On a robot's lower arm a fork holds the eye of a balancer rod. Your pin joins them. All depths run from the fork's outer face.

The fork is 120 mm wide, with a 56 mm slot in its middle and 52 mm bores in both cheeks. The eye carries a spherical roller bearing, 45 mm bore and 23 wide, from 48.5 to 71.5. In the far cheek sits a steel bush that starts against the bearing. It has a 45 mm bore down to 108, and beyond that an M12 thread on the centre line. The bearing's inner ring must be clamped firmly between pin and bush.

The rod pulls with up to 45 kN across the pin, while the eye rocks. Even with the arm upright it pulls with 19 kN; a jack screw in the balancer's lid takes that load while the pin goes in or out. A fitter must be able to take the pin out from the outer side, and nothing may stand proud there. We need 300 a year.

One M12 screw down the middle does the clamping. The pin has a 52 mm head that stops at 48.5 mm and a 45 mm shank; the shoulder between them presses on the bearing's ring. The shank ends at 106 mm, 2 mm short of the bush's floor, so the screw's force goes through the bearing and not into the bush's end.

The head is ground 0.04 mm under its bore and the shank 0.02 mm under the bearing's, so the pin can slide once the jack screw has taken the rod's pull and the M12 screw is out. The jack screw comes first: without it at least 19 kN lies across the pin.

The head ends flush with the fork, and the screw's hole is plain, so neither gives the fitter anything to pull by. The head's outer face therefore has two M8 threads for pulling screws, 16 mm deep, opposite each other on a 36 mm circle. That leaves 4 mm of wall to the counterbore and 3 mm to the rim's chamfer. The screw's head lies in a counterbore 14 mm deep, below the fork's face.

Taken as a beam between the middles of the cheeks, the pin bends with 45 kN × 88 mm / 4 = 990 N m. The drilled 45 mm shank then sees about 110 MPa, which heat-treated 42CrMo4 carries easily. It is turned from bar, drilled from both ends and tapped in the head, and both seats are ground in line.

CAD program (CadQuery, mm):

```python
"""Rod pin."""

import math
import cadquery as cq

PITCH = {3: 0.5, 4: 0.7, 5: 0.8, 6: 1, 8: 1.25, 10: 1.5, 12: 1.75, 16: 2}
CLEARANCE = {3: 3.4, 4: 4.5, 5: 5.5, 6: 6.6, 8: 9, 10: 11, 12: 13.5, 16: 17.5}

SLIP = 0.04  # off the diameter of a ground rod or pilot
TIGHT = 0.02  # off the shank's diameter, so that it slides into the bearing
BEARING_BORE, BEARING_WIDE = 45, 23  # spherical roller bearing 22209 E, 45 x 85 x 23
PIN_HEAD = 52
FORK_HALF = 60
PIN_SHOULDER = FORK_HALF - BEARING_WIDE / 2
PIN_LONG = 106
PIN_SCREW = 12
PIN_SCREW_SUNK = 14
PULL_THREAD, PULL_CIRCLE = (8, 16), 36  # two threads in the head's outer face, by which the pin is drawn out

# Head and shank
pin = (
    cq.Workplane("XY")
    .circle((PIN_HEAD - SLIP) / 2)
    .extrude(PIN_SHOULDER)
    .faces("<Z").edges().chamfer(1)
    .faces(">Z").edges().chamfer(0.5)
)
shank = (
    cq.Workplane("XY", origin=(0, 0, PIN_SHOULDER))
    .circle((BEARING_BORE - TIGHT) / 2)
    .extrude(PIN_LONG - PIN_SHOULDER)
    .faces(">Z").edges().chamfer(2)
)
pin = pin.union(shank)

# Screw hole, with the screw's head sunk in the pin's head
pin = (
    pin.faces("<Z")
    .workplane(origin=(0, 0, 0))
    .cboreHole(CLEARANCE[PIN_SCREW], 20, PIN_SCREW_SUNK)
)

# Tapped holes: the thread, then the core drilled two pitches deeper, with the drill's point
d, deep = PULL_THREAD
core = round(d - PITCH[d] + 0.01, 1) / 2
drilled = deep + 2 * PITCH[d]
thread = (
    cq.Workplane("XZ")
    .polyline([
        (0, 0),
        (d / 2, 0),
        (d / 2, deep),
        (core, deep),
        (core, drilled),
        (0, drilled + core * math.tan(math.radians(31))),
    ])
    .close()
    .revolve(360, (0, 0), (0, 1))
)
for x in (-PULL_CIRCLE / 2, PULL_CIRCLE / 2):
    pin = pin.cut(thread.translate((x, 0, 0)))

result = pin
```
